Each wheel of a delivery robot has a greased gearbox. This is its inner half. The datum is the axle's centre on the face against the wheel mount; x runs to the rear, z outward.

- Room: x −68 to 92, y ±62. The cover joins at z = 20.
- Bearings: 6003 on the axle at z 3 to 13, carrying 1.9 kN; 608 at (43.9, 25.2), z 3 to 10, carrying 0.9 kN. Their outer rings slide, and closing the cover must not squeeze them.
- Gears: a wheel of 24 mm radius round the 608's axis from z = 11; a 44 mm one round the axle from z = 21, in the cover.
- Motor, from behind at (36, 0): 20 mm pilot, three M5 screws on a 64 mm circle.
- Four M5 bolts pass from mount to cover at (−47, ±38) and (24, ±54). 4 mm dowels meet the mount at (−40, ±32).
- One design serves both sides of the robot, turned over.
- Sixteen a year.

Sixteen a year won't pay for a casting die, so the case is milled from 6061-T6 plate. The outside comes first, then the room and both bearing seats in one set-up, which keeps the distance between the seats true.

It is about 138 × 120 × 20 mm: a 60 mm radius drum round the motor runs into a 49 mm nose round the axle. Walls and floor are 2.5 mm. Inside corners have a 4.5 mm radius, for a stout cutter. Round the nose, a 4 mm flange at the seam widens the gasket's land to 6.5 mm; round the drum the gasket has only the 2.5 mm wall to lie on.

The seats stand in rings 3.5 mm thick. Each is bored 0.012 mm over its bearing and 0.25 mm deeper than it, so the outer ring slides and the cover can't load the balls. A relief behind clears the inner ring and leaves 1.75 mm of floor.

The cover is held by the four M5 bolts and by three M4 screws tapped into the case, and located by two dowels. The mount's bolt and dowel holes mirror about the x axis, so one case fits both sides.

The part in build123d (millimetres):

```python
"""Gear case."""

import math
from build123d import *

CLEARANCE = {3: 3.4, 4: 4.5, 5: 5.5, 6: 6.6}
PITCH = {3: 0.5, 4: 0.7, 5: 0.8, 6: 1, 12: 1.75}
MOTOR_X = 36
MOTOR_PILOT = 20
MOTOR_PCD = 64
FIRST = dict(module=0.6, pinion=10, wheel=78)
FINAL = dict(module=1.25, pinion=12, wheel=69)
FIRST_CENTRES, FINAL_CENTRES = (stage["module"] * (stage["pinion"] + stage["wheel"]) / 2 for stage in (FIRST, FINAL))
COUNTER_ANGLE = math.degrees(math.acos((FINAL_CENTRES**2 + MOTOR_X**2 - FIRST_CENTRES**2) / (2 * FINAL_CENTRES * MOTOR_X)))
COUNTER = Vector(FINAL_CENTRES, 0).rotate(Axis.Z, COUNTER_ANGLE)
DRUM_X, DRUM_R, NOSE, NOSE_R, CASE_WALL, CASE_BLEND = 24, 60, 49, 22, 2.5, 4.5
SEAM_RIB = 4
SEAM_Z = 20
BOSS_D, COLUMN_D = 13, 12
NOSE_BOLTS, NOSE_SCREWS = [(-47, 38), (-47, -38)], [(-24, 51), (-24, -51)]
DRUM_BOLTS, DRUM_SCREW = [(DRUM_X, 54), (DRUM_X, -54)], (DRUM_X + 54, 0)
CASE_BOLTS, COVER_SCREWS = NOSE_BOLTS + DRUM_BOLTS, NOSE_SCREWS + [DRUM_SCREW]
DOWELS = [(-40, 32), (62, -38)]
DOWEL_D = 4
DOWEL_DEPTH = 7
MOUNT_DOWELS = [(DOWELS[0][0], way * DOWELS[0][1]) for way in (-1, 1)]  # they locate the case on its mount
MOTOR_SCREWS = [tuple(Vector(MOTOR_X, 0) + Vector(MOTOR_PCD / 2, 0).rotate(Axis.Z, angle))[:2] for angle in (15, 135, 255)]
SCREW_THREAD = 11
TAP_RUNOUT = 3
BEARINGS = {"6203": (17, 40, 12, 24.4), "6003": (17, 35, 10, 22.8), "608": (8, 22, 7, 12.5)}  # bore, outside, width, inner ring; a loaded spin puts 2.5 kN on the 6203 (C0 4.75) and 1.9 on the 6003 (3.25)
SEAT_WALL, RELIEF, RELIEF_STEP, LEAD_IN = 3.5, 1, 3, 0.5
END_FLOAT = 0.25  # behind the bearings in the case; their outer rings slide, so that closing the cover can't jam them
INNER_SEAT_Z = 3
CASE_SEATS = [(Vector(), "6003"), (COUNTER, "608")]
SEAT_PLAY = 0.012
HUNG = (Align.CENTER, Align.CENTER, Align.MAX)


def turned(outline):
    """Revolves a half section of (radius, z) about Z."""
    with BuildPart() as part:
        with BuildSketch(Plane.XZ):
            Polygon(*outline, align=None)
        revolve(axis=Axis.Z)
    return part.part


def blind_hole(d, depth):
    """The room that a 140 degree drill leaves under z = 0."""
    return turned([(0, 0), (d / 2, 0), (d / 2, -depth), (0, -depth - d / 2 * math.tan(math.radians(20)))])


def tapped_hole(d, depth):
    """A blind thread under z = 0, with the core drilled deeper."""
    core, floor = (d - PITCH[d]) / 2, -depth - TAP_RUNOUT
    return turned([(0, 0), (d / 2, 0), (d / 2, -depth), (core, -depth), (core, floor), (0, floor - core * math.tan(math.radians(20)))])


def corners(sketch):
    """The vertices of a sketch at which its edges don't run on smoothly."""
    def ways(vertex):
        return [edge.tangent_at(end) for edge in sketch.edges() for end in (0, 1) if (edge.position_at(end) - Vector(vertex)).length < 1e-4]
    return [vertex for vertex in sketch.vertices() if len(pair := ways(vertex)) == 2 and pair[0].cross(pair[1]).length > 1e-3]


def seam_outline():
    """The flange at the seam: round at the motor's drum, squarer at the nose, with the screw bosses."""
    with BuildSketch() as outline:
        with Locations((DRUM_X, 0)):
            Circle(DRUM_R)
        RectangleRounded(2 * (NOSE + SEAM_RIB), 2 * (NOSE + SEAM_RIB), NOSE_R + SEAM_RIB)
        with Locations(*NOSE_BOLTS, *NOSE_SCREWS):
            Circle(BOSS_D / 2)
        fillet(corners(outline), CASE_BLEND)
    return outline.sketch


def case_outline(band=0):
    """A drum round the motor and a nose round the axle's wheel, from which the screw bosses stand out as ribs; band widens the nose."""
    with BuildSketch() as outline:
        with Locations((DRUM_X, 0)):
            Circle(DRUM_R)
        Circle(NOSE + band)
        for x, y in NOSE_BOLTS + NOSE_SCREWS:
            with Locations((x / 2, y / 2)):
                SlotCenterToCenter(math.hypot(x, y), BOSS_D, rotation=math.degrees(math.atan2(y, x)))
        offset(amount=CASE_BLEND)
        offset(amount=-CASE_BLEND)
    return outline.sketch


def case_room():
    """The room for the gears, round the screw columns."""
    with BuildSketch() as room:
        Circle(NOSE - CASE_WALL)
        with Locations((DRUM_X, 0)):
            Circle(DRUM_R - CASE_WALL)
        with Locations(*DRUM_BOLTS, DRUM_SCREW, DOWELS[1]):
            Circle(COLUMN_D / 2, mode=Mode.SUBTRACT)
        fillet(corners(room), CASE_BLEND)
    return room.sketch


def bearing_seat(name, play=0.0):
    """The room for a bearing under z = 0: lead-in, seat, and a relief that clears the inner ring."""
    r, width = (BEARINGS[name][1] + SEAT_PLAY) / 2, BEARINGS[name][2] + play
    return turned([(0, 0), (r + LEAD_IN, 0), (r, -LEAD_IN), (r, -width), (r - RELIEF_STEP, -width), (r - RELIEF_STEP, -width - RELIEF), (0, -width - RELIEF)])


with BuildPart() as case:
    extrude(case_outline(), amount=SEAM_Z - SEAM_RIB)
    extrude(Plane.XY.offset(SEAM_Z - SEAM_RIB) * seam_outline(), amount=SEAM_RIB)
    extrude(Plane.XY.offset(CASE_WALL) * case_room(), amount=SEAM_Z, mode=Mode.SUBTRACT)
    for at, name in CASE_SEATS:
        top = INNER_SEAT_Z + BEARINGS[name][2]
        with Locations(at + (0, 0, top)):
            Cylinder(BEARINGS[name][1] / 2 + SEAT_WALL, top - CASE_WALL, align=HUNG)
            add(bearing_seat(name, END_FLOAT), mode=Mode.SUBTRACT)
    with Locations((MOTOR_X, 0)):
        Hole(MOTOR_PILOT / 2)
    with Locations(*CASE_BOLTS, *MOTOR_SCREWS):
        Hole(CLEARANCE[5] / 2)
    with Locations(*[(x, y, SEAM_Z) for x, y in COVER_SCREWS]):
        add(tapped_hole(4, SCREW_THREAD), mode=Mode.SUBTRACT)
    with Locations(*[(x, y, SEAM_Z) for x, y in DOWELS], *[Plane((x, y, 0), z_dir=(0, 0, -1)) for x, y in MOUNT_DOWELS]):
        add(blind_hole(DOWEL_D, DOWEL_DEPTH), mode=Mode.SUBTRACT)

result = case.part
```
